- Laboratory staff lock a syringe's plunger to the pump's moving arm with this, by hand and without tools.
- Arm: M4 thread, horizontal, from the arm's front face 7.8 mm ahead of the plunger's axis into a 6.4 mm socket.
- Plunger button in the socket: 6.3 mm across, with a round groove of R2 down to a 5 mm waist. The thread's axis lies 0.2 mm below the groove's middle.
- Load: about 45 N along the plunger when the pump draws liquid. When it delivers, the socket's floor pushes.
- At the bottom of the travel the thread's axis is 7.4 mm above the bay's floor.
- Splashes of dilute acid or bleach, wiped off.
- 1,500 a year.

Everything is round and the surface gets splashed, so it is turned from 303 bar.

The tip is a ball of R1.6, smaller than the groove's R2. The thread lies 0.2 mm low, so the ball bears on the groove's lower flank and wedges the button down onto the socket's floor. That takes out play between drawing and delivering.

Tightened, the collar still stands 0.45 mm off the arm, so the tip always seats first. All 3.55 mm of thread, five turns, are then in the arm. One turn back moves the tip 0.7 mm, enough to free the button.

The head is 10 mm across and 4.8 mm long, with a diamond knurl for wet fingers. At the lowest point it clears the floor by 2.4 mm.

CAD program (CadQuery, mm):

```python
"""Thumbscrew. Origin: the ball tip; the head is diamond knurled."""

import math
import cadquery as cq

THUMB_D, THUMB_HEAD_L, THUMB_COLLAR_D, THUMB_COLLAR_L = 10, 4.8, 5, 0.9
THUMB_EDGE, THUMB_TEETH, KNURL_HELIX, KNURL_DEPTH = 0.6, 24, 30, 0.3
KNURL_VEE = KNURL_DEPTH * math.sqrt(2)  # side of the square whose corner is a 90 degree groove
THUMB_SHANK, THUMB_RELIEF_L, THUMB_TIP_R, THUMB_TIP_D = 5.7, 1, 1.6, 2.8


def cylinder_wall(d, start, end, edge):
    """(radius, z) of a cylinder that is chamfered at both ends."""
    return [(d / 2 - edge, start), (d / 2, start + edge), (d / 2, end - edge), (d / 2 - edge, end)]


THUMB_TIP_L = THUMB_TIP_R - math.sqrt(THUMB_TIP_R ** 2 - THUMB_TIP_D ** 2 / 4)
THUMB_THREAD = (1.15, THUMB_SHANK - THUMB_RELIEF_L)
THUMB_HEAD_Z = THUMB_SHANK + THUMB_COLLAR_L
THUMB_RELIEF_D = 3.1
THUMB_WALL = [(THUMB_TIP_D / 2, THUMB_TIP_L), (2, THUMB_THREAD[0]), (2, THUMB_THREAD[1]), (THUMB_RELIEF_D / 2, THUMB_THREAD[1]), (THUMB_RELIEF_D / 2, THUMB_SHANK),
              (THUMB_COLLAR_D / 2, THUMB_SHANK), (THUMB_COLLAR_D / 2, THUMB_HEAD_Z), *cylinder_wall(THUMB_D, THUMB_HEAD_Z, THUMB_HEAD_Z + THUMB_HEAD_L, THUMB_EDGE)]

tip_angle = math.asin(THUMB_TIP_D / 2 / THUMB_TIP_R) / 2  # to the middle of the tip's arc
screw = (
    cq.Workplane("XZ")
    .moveTo(0, 0)
    .threePointArc((THUMB_TIP_R * math.sin(tip_angle), THUMB_TIP_R * (1 - math.cos(tip_angle))), THUMB_WALL[0])
    .polyline([*THUMB_WALL[1:], (0, THUMB_WALL[-1][1])], includeCurrent=True)
    .close()
    .revolve(360, (0, 0, 0), (0, 1, 0))
)
for hand in (-1, 1):
    groove = (
        cq.Workplane("XY")
        .box(KNURL_VEE, KNURL_VEE, THUMB_D)
        .rotate((0, 0, 0), (0, 0, 1), 45)
        .rotate((0, 0, 0), (1, 0, 0), hand * KNURL_HELIX)
        .val()
    )
    grooves = (
        cq.Workplane("XY", origin=(0, 0, THUMB_HEAD_Z + THUMB_HEAD_L / 2))
        .polarArray(THUMB_D / 2, 0, 360, THUMB_TEETH)
        .eachpoint(lambda loc: groove.moved(loc), useLocalCoordinates=True)
    )
    screw = screw.cut(grooves)

result = screw
```
